The plug's earth lug is fixed by a single M5 screw to the steel back wall, and would spin when the installer tightens the cable. Design a piece that lies between lug and wall, carries the earth current across that joint, and gives the lug something to hold on to.

Zero is the M5 screw, on a bare patch of the wall. The lug covers 6.5 mm to each side of the screw along the piece. A heel on the lug hangs down past the piece's edge, 6.7 mm from the screw's centre, and reaches 1.3 mm below the lug's seat. It must not touch the wall.

For an anchor there is a moulded ledge, 12 mm high, from 46 to 63 mm away. It has a pilot for a 4.2 mm screw at 51 mm, and a slot right through to the wall from 58 to 62.8 mm, 15 mm wide.

1,500 a year; indoor.

A second fixing well away from the lug turns a twisting load into a small side force: each newton metre at the lug becomes 1,000 / 51 = 20 N at the ledge's screw. That is why this is a long strap and not a washer.

It is 1.5 mm brass, laser cut and bent on a press brake: three plain bends, with no tooling of their own to pay for at 1,500 a year. Brass conducts, bends cleanly and does not rust on the bare patch, so it stays unplated.

The strap is 13 mm wide. Its edge is 6.5 mm from the screw, and the lug's heel meets it after 0.2 mm. The 1.5 mm thickness keeps the heel 0.2 mm off the wall.

Under the lug it lies flat on the steel, so the earth current only crosses its thickness. About 10 mm from the screw it climbs 12 mm to the ledge, beyond the lug's edge. It runs along the ledge, under the second screw, and its end turns down into the slot.

Both holes are 5.5 mm. At the ledge that leaves 0.65 mm round the 4.2 mm screw for the moulding's tolerance.

The model, in CadQuery:

```python
"""Earth strap. From a bare patch of the back wall over the moulded ledge, and down into its slot.

The M5 screw, the brief's zero, is at y = 190 here, and the ledge lies toward smaller y; the wall is z = 0.
"""

import cadquery as cq

SHEET = 1.5
M5_CLEAR = 5.5
FOOT = 12
LUG = 13
EARTH_YS = (190, 139)
EARTH_TAIL_Y = 129

t, y, top = SHEET, EARTH_TAIL_Y, FOOT + SHEET
end = EARTH_YS[0] + LUG / 2
miter = t / 3  # the ramp runs 5 along and 12 up

# (y, z) of the bends, from the lug to the tail
inside = [(180 + miter, t), (175 - miter, FOOT), (y + t / 2, FOOT)]
outside = [(180 - miter, 0), (175 + miter, top), (y - t / 2, top)]

strap = (
    cq.Workplane("YZ")
    .polyline([
        (end, 0),
        outside[0],
        inside[1],
        inside[2],
        (y + t / 2, 0),
        (y - t / 2, 0),
        outside[2],
        outside[1],
        inside[0],
        (end, t),
    ])
    .close()
    .extrude(LUG / 2, both=True)
)

for radius, bends in ((t, inside), (2 * t, outside)):
    for bend in bends:
        strap = strap.edges("|X").edges(cq.selectors.NearestToPointSelector((0, *bend))).fillet(radius)

holes = (
    cq.Workplane("XY")
    .pushPoints([(0, hole) for hole in EARTH_YS])
    .circle(M5_CLEAR / 2)
    .extrude(FOOT + t)
)

result = strap.cut(holes)
```
